This arm passes a floor robot's bumper movement to a switch and pushes the bumper out again. Origin: its pivot. x points to the robot's middle, y rearward; all neighbours share one mid-height.

- Pivot: a fixed acetal sleeve, 6 mm across, with 2.4 mm between its shoulders.
- Bumper: a round tower, 10 mm across, centred at (26.7, -19.9), moves 4 mm rearward.
- Spring: 5 mm outside, 4.2 inside, along y at x 28, from y -6 to a fixed seat at y 14. It pushes forward with 1.6 N, and 3 N at full travel.
- Switch: body x 9.3 to 22.1, y 5.2 to 11.7, 5.8 mm high; terminals reach to y 1.6. Its lever lies along the rear face.
- At rest the lever must be held pressed at (19.9, 12.9), and a hit must release it.
- Dusty, many thousand hits.
- 30,000 a year.

Acetal stands repeated bending. On a sleeve of acetal too it wears faster than on steel or nylon, but the spring pushes almost straight behind the tip, so the pivot bears about 1 N at most and can run dry. The arm is a flat plate 2.2 mm thick, so a plain two-part mould forms it and 0.2 mm of play remains between the sleeve's shoulders.

An eye 11 mm across with a 6.2 mm bore carries it. The tip, rounded to 3 mm, bears on the tower at x 26.7. The spring pushes at x 28, almost straight behind, so its force hardly bends the arm. A tab 3.2 mm wide centres the spring. A rib, 2 mm high, stiffens the bar and backs the part of the coil that stands above the plate.

The switch sits in the arm's own plane, so a hook 3 mm wide reaches round it and presses the lever from behind. As the bumper moves 4 mm, the arm turns 8.1 degrees. The hook's end, at (19.7, 14.5), goes back 19.7 x sin 8.1 - 14.5 x (1 - cos 8.1) = 2.6 mm and frees the lever.

The part in FreeCAD (millimetres):

```python
"""Right bumper arm, where it sits in the robot: x to the robot's left, y rearward, z up from the floor under its centre.
The brief's origin, the pivot, lies here at (-78, -138), and the mid-height at z 26.1. The left arm is drawn first, then mirrored."""

import math
import FreeCAD as App
import Part
from FreeCAD import Vector


def polar(r, angle, centre=(0, 0)):
    return centre[0] + r * math.cos(math.radians(angle)), centre[1] + r * math.sin(math.radians(angle))


def heading(a, b):
    return math.degrees(math.atan2(b[1] - a[1], b[0] - a[0]))


SLIM = 0.6
PLAY = 0.2
TOWER_D = 10.2
WINDOW_Z = 15.3
TONGUE_T = 2.2
PILLAR_R = 166
PILLARS = [polar(PILLAR_R, a - 90) for a in (18, 55, 87)]
SLEEVE_D = 6
LEVER_PIVOT = (78, -138)
LEVER_Z = 25
LEVER_NOSE_R = 3
LEVER_WAIST_X, LEVER_HOOK, LEVER_NUB_R = 66.5, [(72, -143), (71.5, -125.5), (68, -123.5)], 1.5  # the hook reaches round behind the switch
BUMP_SWITCH, BUMP_PRESS, BUMP_REACH = (62.3, -131.35), 7, 9.6  # the hook holds the lever pressed, so far from its hinge, and lets go as the bumper gives
LEVER_SPRING_X = 50
LEVER_SPRING_Y = (-144, -124)
SWITCH_HINGE = (-5.4, 5.3)
SWITCH_LIFT = 12.5


def pad(x0, x1, y0, y1, r=0):
    box = Part.makeBox(x1 - x0, y1 - y0, TONGUE_T, Vector(x0, y0, LEVER_Z))
    if r:
        box = box.makeFillet(r, [e for e in box.Edges if e.BoundBox.ZLength > TONGUE_T / 2])
    return box


def link(a, ra, b, rb):
    """Two circles and their tangents."""
    way, lean = heading(a, b), math.degrees(math.acos((ra - rb) / math.dist(a, b)))
    a0, a1, a2 = [Vector(*polar(ra, angle, a), LEVER_Z) for angle in (way + lean, way + 180, way - lean)]
    b0, b1, b2 = [Vector(*polar(rb, angle, b), LEVER_Z) for angle in (way - lean, way, way + lean)]
    outline = Part.Wire([
        Part.Arc(a0, a1, a2).toShape(),
        Part.LineSegment(a2, b0).toShape(),
        Part.Arc(b0, b1, b2).toShape(),
        Part.LineSegment(b2, a0).toShape(),
    ])
    return Part.Face(outline).extrude(Vector(0, 0, TONGUE_T))


TONGUE_Z = WINDOW_Z - TONGUE_T
LEVER_NOSE = (PILLARS[0][0], PILLARS[0][1] + TOWER_D / 2 - (LEVER_Z - TONGUE_Z) * math.tan(math.radians(SLIM)) + LEVER_NOSE_R)
SPRING_TAB = (3.2, 2.5)  # width and length of the tabs that the arms' springs sit on
BUMP_HINGE, BUMP_LEVER_ANGLE = (BUMP_SWITCH[0] - SWITCH_HINGE[0], BUMP_SWITCH[1] + SWITCH_HINGE[1]), 180 - SWITCH_LIFT + BUMP_PRESS
LEVER_NUB = polar(LEVER_NUB_R + 0.15, BUMP_LEVER_ANGLE - 90, polar(BUMP_REACH, BUMP_LEVER_ANGLE, BUMP_HINGE))


def make_left_bumper_arm():
    back = LEVER_SPRING_Y[0]
    arm = link(LEVER_PIVOT, 5.5, LEVER_NOSE, LEVER_NOSE_R)
    arm = arm.fuse(pad(LEVER_SPRING_X - 3.5, LEVER_WAIST_X, LEVER_NOSE[1], back, 1))
    arm = arm.fuse(pad(LEVER_SPRING_X - SPRING_TAB[0] / 2, LEVER_SPRING_X + SPRING_TAB[0] / 2, back - 2, back + SPRING_TAB[1], 0.8))
    arm = arm.cut(pad(LEVER_SPRING_X + 4, LEVER_WAIST_X + 4.5, back + 1, back + 12))
    arm = arm.fuse(link(LEVER_PIVOT, 5, LEVER_HOOK[1], LEVER_NUB_R))
    for a, b in zip(LEVER_HOOK, [*LEVER_HOOK[1:], LEVER_NUB]):
        arm = arm.fuse(link(a, LEVER_NUB_R, b, LEVER_NUB_R))
    arm = arm.cut(Part.makeCylinder((SLEEVE_D + PLAY) / 2, TONGUE_T + 2, Vector(*LEVER_PIVOT, LEVER_Z - 1)))
    rib = Part.makeBox(LEVER_WAIST_X + 6 - (LEVER_SPRING_X - 2.5), 1.4, 2, Vector(LEVER_SPRING_X - 2.5, back - 1.4, LEVER_Z + TONGUE_T))  # stiffening rib
    return arm.fuse(rib).removeSplitter()


piece = make_left_bumper_arm()

result = piece.mirror(Vector(0, 0, 0), Vector(1, 0, 0))
Part.show(result)
```
